- Where a cable bundle enters or leaves a robot's hollow arm, this part closes the window and holds the cable gland.
- Datum: the window's centre. The window is 72 wide and 100 high, in a milled pad.
- The pad has four M6 threads at ±44, ±58.
- Gland: M50 × 1.5, in the centre. Its thread is 10 mm long and its lock nut is 60 across flats and 5 high.
- The bundle flexes with every move of the arm, so the gland must not work loose.
- The nut sits inside the window.
- Dusty, dry hall.
- 600 a year.

The gland's thread decides the thickness: 10 mm less a 5 mm nut leaves at most 5 mm for the sheet. I take 3 mm mild steel, which the nut can clamp hard and which the laser cuts in one pass with all its holes.

The plate is 104 × 132 mm, so it covers the window by 16 mm on every side. The four Ø6.6 screw holes sit in that border, 8 mm in from the edge, and the corners have an 8 mm radius.

The centre hole is 50.4 mm, which lets the M50 thread through with 0.4 mm of play. The nut measures 69.3 mm over its corners and so turns freely in the 72 mm window. There are no bends and no threads, so the part needs only tumbling and paint.

The model, in FreeCAD:

```python
"""Gland plate."""

import FreeCAD as App
import Part
from FreeCAD import Vector

CLEAR = {3: 3.4, 4: 4.5, 5: 5.5, 6: 6.6, 8: 9, 10: 11, 12: 13.5, 16: 17.5}


def grid(dx, dy, centre=(0, 0)):
    return [(centre[0] + i * dx / 2, centre[1] + j * dy / 2) for i, j in ((-1, -1), (1, -1), (1, 1), (-1, 1))]


PANEL_PLAY = 0.4
GLAND_PLATE = (104, 132, 3)
GLAND_SPOTS = grid(GLAND_PLATE[0] - 16, GLAND_PLATE[1] - 16)
GLAND_D = 50


def gland_plate_blank():
    length, width, thickness = GLAND_PLATE
    blank = Part.makeBox(length, width, thickness, Vector(-length / 2, -width / 2, 0))
    corners = [
        e for e in blank.Edges
        if abs(e.Vertexes[0].Z - e.Vertexes[-1].Z) > thickness / 2
    ]
    blank = blank.makeFillet(8, corners)
    holes = [Part.makeCylinder((GLAND_D + PANEL_PLAY) / 2, thickness + 2, Vector(0, 0, -1))]
    for x, y in GLAND_SPOTS:
        holes.append(Part.makeCylinder(CLEAR[6] / 2, thickness + 2, Vector(x, y, -1)))
    return blank.cut(holes)


plate = gland_plate_blank()

result = plate
Part.show(result)
```
